An airspeed probe, a straight tube 6 mm across and 144 long, sticks out of a drone's rounded nose and must stay level and central. This part holds it and smooths the step between tube and nose. Measured aft from the nose tip, the tube runs from x 6 to x 150, on the centreline and 503 mm above ground. The nose's top surface lies about 16 mm below the tube's axis at x 78, rises to meet it near x 112, and carries on up at roughly 25°. The nose shell is 2 mm thick and has a 9.5 mm hole along the tube's axis. Air load is below 1 N, so alignment matters more than strength. It lives outdoors in rain, from -20 to 50 °C. We need 40 a year.

The tube meets a curved surface at a shallow angle, so the underside has to copy the nose exactly. Printing in PA12 gives that shape without a tool, which suits 40 a year. It is painted afterwards.

Outside it is a cone round the tube, from 9 mm across at x 78 towards 30 mm at x 142. Its underside is cut to the nose's surface with 0.15 mm left for glue. The cone would run out to a feather edge at the back, so I end it where it is still 1.4 mm thick.

A 9 mm sleeve carries on through the nose's 9.5 mm hole to x 142 and centres the part. The 6.3 mm bore runs the full 64 mm, more than ten times the tube's diameter, so the glue line cannot let the probe tilt noticeably.

The model, in build123d:

```python
"""Probe fairing."""

import math
from bisect import bisect
from functools import cache
from build123d import *

UPPER, LOWER = HALVES = (1, -1)
BOND = 0.15
DRAFT = math.tan(math.radians(2.5))  # of formed shells at their rim
FUSELAGE = (
    ((0, 0, 428, 428, 428), (30, 62, 461, 385, 432), (110, 120, 502, 348, 452), (315, 186, 600, 286, 516), (520, 226, 696, 258, 530),
     (750, 247, 735, 244, 545), (980, 241, 697, 246, 560), (1160, 230, 660, 251, 572), (1450, 210, 646, 258, 572),
     (1700, 182, 635, 276, 572), (1850, 149, 620, 316, 572), (2000, 110, 599, 372, 572)),
    {UPPER: 2.2, LOWER: 3},  # fullness of the section
)
PITOT_Z = 503
PITOT_D = 6
PITOT_FAIRING = (78, 64, 15)
PITOT_SLEEVE, PITOT_LAND = 9, 1.4  # the fairing's spigot in the nose, and its thinnest edge
BASE = (Align.CENTER, Align.CENTER, Align.MIN)
AFT = (1, 0, 0)


def blend(rows, x):
    """The rows' values at x, on smooth curves that never overshoot them."""
    k = min(max(bisect([row[0] for row in rows], x) - 1, 0), len(rows) - 2)

    def rate(i, column):
        i = min(max(i, 0), len(rows) - 2)
        return (rows[i + 1][column] - rows[i][column]) / (rows[i + 1][0] - rows[i][0])

    def slope(i, column):
        p, q = rate(i - 1, column), rate(i, column)
        return 2 * p * q / (p + q) if p * q > 0 else 0

    h = rows[k + 1][0] - rows[k][0]
    t = (x - rows[k][0]) / h
    return [(1 + 2 * t) * (1 - t) ** 2 * rows[k][c] + t * t * (3 - 2 * t) * rows[k + 1][c] + h * t * (1 - t) * ((1 - t) * slope(k, c) - t * slope(k + 1, c))
            for c in range(1, len(rows[0]))]


def fair(rows, x):
    """The rows' values at x, on the curves that a batten takes through them."""
    h = [b[0] - a[0] for a, b in zip(rows, rows[1:])]
    k = min(max(bisect([row[0] for row in rows], x) - 1, 0), len(rows) - 2)
    t, values = (x - rows[k][0]) / h[k], []
    for column in list(zip(*rows))[1:]:
        rate, bend = [(b - a) / step for a, b, step in zip(column, column[1:], h)], [0] * len(rows)
        for _ in range(16):
            for i in range(1, len(h)):
                bend[i] = (6 * (rate[i] - rate[i - 1]) - h[i - 1] * bend[i - 1] - h[i] * bend[i + 1]) / (2 * (h[i - 1] + h[i]))
        values.append(column[k] + t * h[k] * rate[k] - h[k] ** 2 * t * (1 - t) * ((2 - t) * bend[k] + (1 + t) * bend[k + 1]) / 6)
    return values


def solve(function, low, high):
    """Where the function passes through zero."""
    rising = function(high) > function(low)
    for _ in range(36):
        middle = (low + high) / 2
        low, high = (low, middle) if (function(middle) > 0) == rising else (middle, high)
    return middle


def steps(start, end, count):
    return [start + (end - start) * k / count for k in range(count + 1)]


def inset(surface, station, u, wall, turn):
    """The point of the station's section that lies a wall's thickness under the surface; turn says which way is in."""
    point, e = surface(station, u), 1e-4
    along = surface(station, u + e) - surface(station, u - e)
    inward = turn * 1j * along / abs(along)
    slope = ((surface(station + e, u) - point) / inward).real / e
    return point + inward * wall * math.hypot(1, slope)


def curve(points):
    return Edge.make_spline([Vector(p.real, p.imag) for p in points], parameters=list(range(len(points))))


def lines(*points):
    return [Edge.make_line((a.real, a.imag), (b.real, b.imag)) for a, b in zip(points, points[1:])]


def loop(top, bottom):
    """A closed section from two curves that start together."""
    back = lines(top[-1], bottom[-1]) if abs(top[-1] - bottom[-1]) > 1e-6 else []
    return Wire([curve(top), *back, curve(bottom[::-1])])


def at_x(x):
    """The plane across the aircraft: its x is the span, its y the height."""
    return Plane.YZ.offset(x)


def rod(start, end, d):
    way = Vector(end) - Vector(start)
    return Solid.make_cylinder(d / 2, way.length, Plane(start, z_dir=way))


def facing(origin, out, x_dir=None):
    """A place whose z points out of the work."""
    return Plane(origin, x_dir=x_dir, z_dir=out).location


@cache
def girth(shape_rows, x):
    """Half width, top, bottom and widest line at x; the root of x makes the nose round."""
    nose = shape_rows[0][0]
    through = fair if shape_rows == FUSELAGE[0] else blend
    return through([(math.sqrt(row[0] - nose), *row[1:]) for row in shape_rows], math.sqrt(x - nose))


def body_surface(shape, half):
    """One half of a body by x and angle; past the widest line it runs on with the draft."""
    rows, full = shape[0], shape[1][half]

    def surface(x, angle):
        wide, top, bottom, mid = girth(rows, x)
        high, c, s = (top if half == UPPER else bottom) - mid, math.cos(angle), math.sin(angle)
        power = full + (2 - full) * math.exp((rows[0][0] - x) / 25)
        reach = (abs(c) ** power + max(s, 0) ** power) ** (-1 / power)
        return complex(c * reach * (wide - DRAFT * abs(high) * s * reach), mid + high * s * reach)

    return surface


def arch(shape, half, x, wall, past=0):
    """Points of one half of the section at x, and so many more past the widest line."""
    points = [inset(body_surface(shape, half), x, k * math.pi / 20, wall, half) for k in range(-past, 21 + past)]
    if not past:
        mid = girth(shape[0], x)[3]
        points[0], points[-1] = complex(points[0].real, mid), complex(points[-1].real, mid)
    return points


def body_section(shape, x, depth, walls=None):
    """The whole section, a depth under the skin, or under the walls of its two halves."""
    top, bottom = (arch(shape, half, x, depth + (walls[half] if walls else 0)) for half in HALVES)
    return loop([bottom[0], *top[1:-1], bottom[-1]], bottom)


def stations(shape, start, end, step):
    """Places of the sections: close together in a round nose, then even."""
    nose, places = shape[0][0][0], [start]
    while places[-1] < end:
        places.append(places[-1] + min(step, 2.2 * math.sqrt(places[-1] - nose)))
    return [start + (x - start) * (end - start) / (places[-1] - start) for x in places]


def on_body(shape, half, x, y):
    surface = body_surface(shape, half)
    return Vector(x, y, surface(x, solve(lambda a: surface(x, a).real - y, 0, math.pi)).imag)


def nose_solid(start, end, depth):
    """The fuselage between two stations, a depth under its skin; the very tip is the skin's, set back."""
    return Solid.make_loft([at_x(x) * (body_section(FUSELAGE, x, depth) if x > 2 * depth else body_section(FUSELAGE, x - depth, 0)) for x in stations(FUSELAGE, start, end, 30)])


def along_x(d, start, end, y=0, z=0):
    return rod((start, y, z), (end, y, z), d)


start, length, radius = PITOT_FAIRING

def thickness(x, y):
    r = PITOT_SLEEVE / 2 + (radius - PITOT_SLEEVE / 2) * (x - start) / length
    return PITOT_Z + math.sqrt(max(r * r - y * y, 0)) - on_body(FUSELAGE, UPPER, x, y).Z - BOND

edge = [(solve(lambda x: thickness(x, y) - PITOT_LAND, start + length * 0.65, start + length), y) for y in steps(-10, 10, 6)]
with BuildPart() as fairing:
    with Locations(facing((start, 0, PITOT_Z), AFT)):
        Cone(PITOT_SLEEVE / 2, radius, length, align=BASE)
    add(nose_solid(start - 20, start + length + 20, -BOND), mode=Mode.SUBTRACT)
    with BuildSketch(Plane.XY.offset(PITOT_Z)):
        with BuildLine():
            Spline(*edge)
            Polyline(edge[-1], (edge[-1][0] - 8, radius), (start - 1, radius), (start - 1, -radius), (edge[0][0] - 8, -radius), edge[0])
        make_face()
    extrude(amount=2 * radius, both=True, mode=Mode.INTERSECT)
    add(along_x(PITOT_SLEEVE, start + 4, start + length, z=PITOT_Z))
    add(along_x(PITOT_D + 2 * BOND, start, start + length, z=PITOT_Z), mode=Mode.SUBTRACT)

result = fairing.part
```
